This is the left end of a drone's camera tray, hanging the tray from its tilt pivot. With the pivot as datum and distances measured downward: an M3 pivot screw passes through, with a 12 mm collar against the outside; the tray's floor, 41 mm wide and 1.5 mm thick, has its near face at 34.5 mm and ends in two tabs 8.6 mm long, 12 mm either side of the middle, with an M3 nut between them for a screw with a 7 mm washer; a 1.5 mm rib under the floor ends in an upright tab, 3.6 mm long, centred at 42.2 mm. The tray tilts 50° each way, and nothing may reach further than 48 mm from the pivot or it meets the ground. A landing puts 15 N on this end; 1,000 a year.

Because the tray tilts, the limit of 48 mm holds for every corner and not just straight down. A square-ended plate 41 mm wide and 47 mm long would have its corners at √(20.5² + 47²) = 51 mm. So the lower edge is an arc from shoulders at 37.5 mm to 47 mm in the middle, all of it within 47 mm of the pivot.

Above, the sides draw in to a rounded foot of 9 mm radius round the 3.2 mm pivot hole. That gives the 12 mm collar a full face.

Two 10 × 1.7 mm slots take the floor's tabs, with a 3.2 mm screw hole between them. The rib's slot starts at 39.7 mm, just past the washer's edge at 38.75 mm.

An 18 × 16 mm window lightens the middle. At 15 N, routed 1.5 mm phenolic laminate is ample.

CAD program (build123d, mm):

```python
"""Cheek. The origin is the pivot and +y points down, so CHEEK_TOP is the lower edge and the foot is uppermost."""

from math import cos, radians, sin
from build123d import *

T = 1.5  # every plate; the laminate comes within 0.15
SLOT_W = T + 0.2
M3_HOLE = 3.2
M2_HOLE = 2.2
TILT_CRANK = 21.5
TRAY_W = 41
FLOOR_H = 34.5
FLOOR_TAB_Y, FLOOR_SLOT = 12, 10
STIFFENER_SLOT = 5
STIFFENER_TAB_H = 6.2
CHEEK_TOP, CHEEK_SHOULDER, CHEEK_WAIST, CHEEK_FOOT_R, CHEEK_SIDE_R = 47, 37.5, 22, 9, 30
CHEEK_WINDOW, CHEEK_WINDOW_H = (18, 16, 5), 17
LEVER_TIP_R = 3.5
SIDES = (-1, 1)


def both_sides(points):
    return [(side * x, y) for x, y in points for side in SIDES]


def holes(diameter, points):
    with Locations(*points):
        Circle(diameter / 2, mode=Mode.SUBTRACT)


def slots(length, places, screwed=False):
    """Slots for another plate's tabs, with the hole for its T-slot screw in the middle."""
    with Locations(*places):
        SlotOverall(length, SLOT_W, mode=Mode.SUBTRACT)
        if screwed:
            Circle(M3_HOLE / 2, mode=Mode.SUBTRACT)


def windows(size, places):
    with Locations(*places):
        RectangleRounded(*size, mode=Mode.SUBTRACT)


def cheek_sketch(lever):
    x, foot = TRAY_W / 2, (CHEEK_FOOT_R * cos(radians(50)), -CHEEK_FOOT_R * sin(radians(50)))
    with BuildSketch() as cheek:
        with BuildLine():
            ThreePointArc((x, CHEEK_SHOULDER), (0, CHEEK_TOP), (-x, CHEEK_SHOULDER))
            for side in SIDES:
                Line((side * x, CHEEK_SHOULDER), (side * x, CHEEK_WAIST))
                RadiusArc((side * x, CHEEK_WAIST), (side * foot[0], foot[1]), side * (CHEEK_SIDE_R + CHEEK_FOOT_R))
            ThreePointArc(foot, (0, -CHEEK_FOOT_R), (-foot[0], foot[1]))
        make_face()
        if lever:
            with Locations((-TILT_CRANK / 2, 0)):
                SlotCenterToCenter(TILT_CRANK, 2 * LEVER_TIP_R)
            fillet([v for v in cheek.vertices() if -TILT_CRANK + 1 < v.X < -1 and abs(abs(v.Y) - LEVER_TIP_R) < 0.01], 2.5)
            holes(M2_HOLE, [(-TILT_CRANK, 0)])
        windows(CHEEK_WINDOW, [(0, CHEEK_WINDOW_H)])
        slots(FLOOR_SLOT, both_sides([(FLOOR_TAB_Y, FLOOR_H + T / 2)]))
        slots(STIFFENER_SLOT, [Location((0, FLOOR_H + T + STIFFENER_TAB_H), 90)])
        holes(M3_HOLE, [(0, 0), (0, FLOOR_H + T / 2)])
    return cheek.sketch


with BuildPart() as cheek:
    extrude(cheek_sketch(lever=False), amount=T, dir=(0, 0, 1))

result = cheek.part
```
